This wall backs up a centrifuge's guard ring at the front and carries the lid lock. Places are (x, z) in mm from the rotor's axis and the bench.

- Base: floor top at z 22, 4 thick, with slots 30.3 × 4.3 at x ±120; sides up to z 48, 542 apart, inner bend radius 4.
- Shell: 551 inside; deck underside at z 360.5.
- Stay to the guard: tab 30 × 4 at (0, 285).
- Lock: 16 mm shaft (232, 270); M6 guides (±145, 315); M4 bracket (232 ± 11, 198). The lid pulls it up with 62 N.
- M3 switches: (−197.6, 322.4), (−219.8, 312.1), (−196.2, 293.4), (−206.5, 271.2), (−145.8, 293.4), (−135.5, 271.2), (232.4, 322.4), (210.2, 312.1).
- Lid strikers, 4 thick, x ±215, swing 1 mm into the wall above z 346.
- Fascia: 2 mm hooks, 10 high, rest at (±156, 335) and lift 6; M4 pillars (±120, 27).
- 20 mm grommets: (−130, 85), (140, 170), (168, 95).
- Yearly: 1,500.

The lock's shaft, guides and switches must keep their places to each other, so all their holes are cut in one flat sheet. It is 4 mm S235, laser-cut, tapped, and zinc plated after welding. The lock's 62 N is little for such a plate; it is this thick to fit the base's slots and to stand behind the guard.

Two tabs place the wall on the base. They are 3.5 mm long, so they end inside the 4 mm floor. The foot is 534 mm wide, because the base's inner bends begin there. Above the base's sides the wall widens to 550 mm, and its top edge supports the deck.

Two notches, 12 mm wide and 25 mm deep, let the strikers swing through with 4 mm on each side. The fascia's slots are 17 mm high: 10 for the hook, 6 for its lift and 1 to spare. The lock's shaft has a 16.4 mm hole. Bracket, switches and pillars screw into threads in the sheet, so they need no nuts.

CAD program (CadQuery, mm):

```python
"""Front wall. x and z run from the rotor's axis and the bench; y = 0 is the wall's rear face, and its front face is at y = -4."""

import cadquery as cq

WIDTH = 554
FOOT_H = 18
DECK = 362
SHELL_T = 1.5
PLATE = 4
FLOOR, CEILING = FOOT_H + PLATE, DECK - SHELL_T
BASE_W, BASE_H = 550, 30
TAB = (30, 3.5)
TAB_PLAY = 0.3
WALL_TAB_X = 120
STAY_Z = 283
WALL_Y = -289  # where the rear face stands in the centrifuge, from the rotor's axis
GROMMETS, GROMMET_HOLE = [(-130, 85), (140, 170), (168, 95)], 20
FRAME_W = 314
HOOK_Z = DECK - 27
HOOK_LIFT = 6
FASCIA_FIXING = (WALL_TAB_X, FLOOR + 5)
PANEL_T = 2
LUG_X = 215  # the plane of strikers, hinge arms and gas springs
STRIKER_TIP = -32
THROW = 10
CAM_X, CAM_Z = 232, DECK - 92
GUIDES = [(x, DECK - 47) for x in (-145, 145)]
DOG_X, DOG_Z = (-188, -174), DECK - 86
LID_PUSH = 3
DOG_PUSH = 2.4
SWITCH_T = 10.3
SWITCH_HOLES = [(-17.4, -10.6), (4.8, -20.9)]
PAD_T = 10
GEAR_FIXINGS = [(-11, -72), (11, -72)]
CAM_SHAFT_D = 16
X, Y, Z = cq.Vector(1, 0, 0), cq.Vector(0, 1, 0), cq.Vector(0, 0, 1)


def mirrored(corners):
    """The right half of a polygon, and then its left half."""
    return corners + [(-u, v) for u, v in reversed(corners)]


def tab(middle, edge=FLOOR):
    """The corners of a tab under an edge."""
    left, right = middle - TAB[0] / 2, middle + TAB[0] / 2
    return [(left, edge), (left, edge - TAB[1]), (right, edge - TAB[1]), (right, edge)]


def wall_outline():
    half, foot = WIDTH / 2 - 2, BASE_W / 2 - 2 * PLATE
    return mirrored([*tab(WALL_TAB_X), (foot, FLOOR), (foot, FOOT_H + BASE_H + 1), (half, FOOT_H + BASE_H + 1), (half, CEILING)])


def switch_holes(seat):
    return [seat.toWorldCoords(hole) for hole in SWITCH_HOLES]


SWITCH_Y = WALL_Y + PAD_T + SWITCH_T / 2
SWITCHES = [cq.Plane((-LUG_X, SWITCH_Y, DECK + STRIKER_TIP + LID_PUSH), -X, Y),  # left striker down
            cq.Plane((DOG_X[0] + DOG_PUSH, SWITCH_Y, DOG_Z), -Z, -Y),  # locked
            cq.Plane((DOG_X[1] + 2 * THROW - DOG_PUSH, SWITCH_Y, DOG_Z), -Z, Y),  # released
            cq.Plane((LUG_X, WALL_Y + SWITCH_T / 2, DECK + STRIKER_TIP + LID_PUSH), -X, Y)]  # right striker down; it lies between wall and bar

wall = (
    cq.Workplane("XZ")
    .polyline(wall_outline()).close()
    .extrude(PLATE)
    .edges("|Y").edges(">Z").fillet(4)
    .pushPoints(GROMMETS).circle(GROMMET_HOLE / 2).cutBlind(PLATE)
    .pushPoints([(CAM_X, CAM_Z)]).circle((CAM_SHAFT_D + 0.4) / 2).cutBlind(PLATE)
    .pushPoints(GUIDES).circle(6.4 / 2).cutBlind(PLATE)
    .pushPoints([(CAM_X + x, CAM_Z + z) for x, z in GEAR_FIXINGS]).circle(4 / 2).cutBlind(PLATE)
    .pushPoints(mirrored([FASCIA_FIXING])).circle(4 / 2).cutBlind(PLATE)
    .pushPoints([(p.x, p.z) for seat in SWITCHES for p in switch_holes(seat)]).circle(3 / 2).cutBlind(PLATE)
    .pushPoints(mirrored([((FRAME_W - PANEL_T) / 2, HOOK_Z + (11 + HOOK_LIFT) / 2)]))
    .rect(PLATE, 11 + HOOK_LIFT).cutBlind(PLATE)
    .pushPoints(mirrored([(LUG_X, CEILING)])).rect(12, 50).cutBlind(PLATE)  # the strikers swing through here
    .pushPoints([(0, STAY_Z + PLATE / 2)]).rect(TAB[0] + TAB_PLAY, PLATE + TAB_PLAY).cutBlind(PLATE)
)

result = wall
```
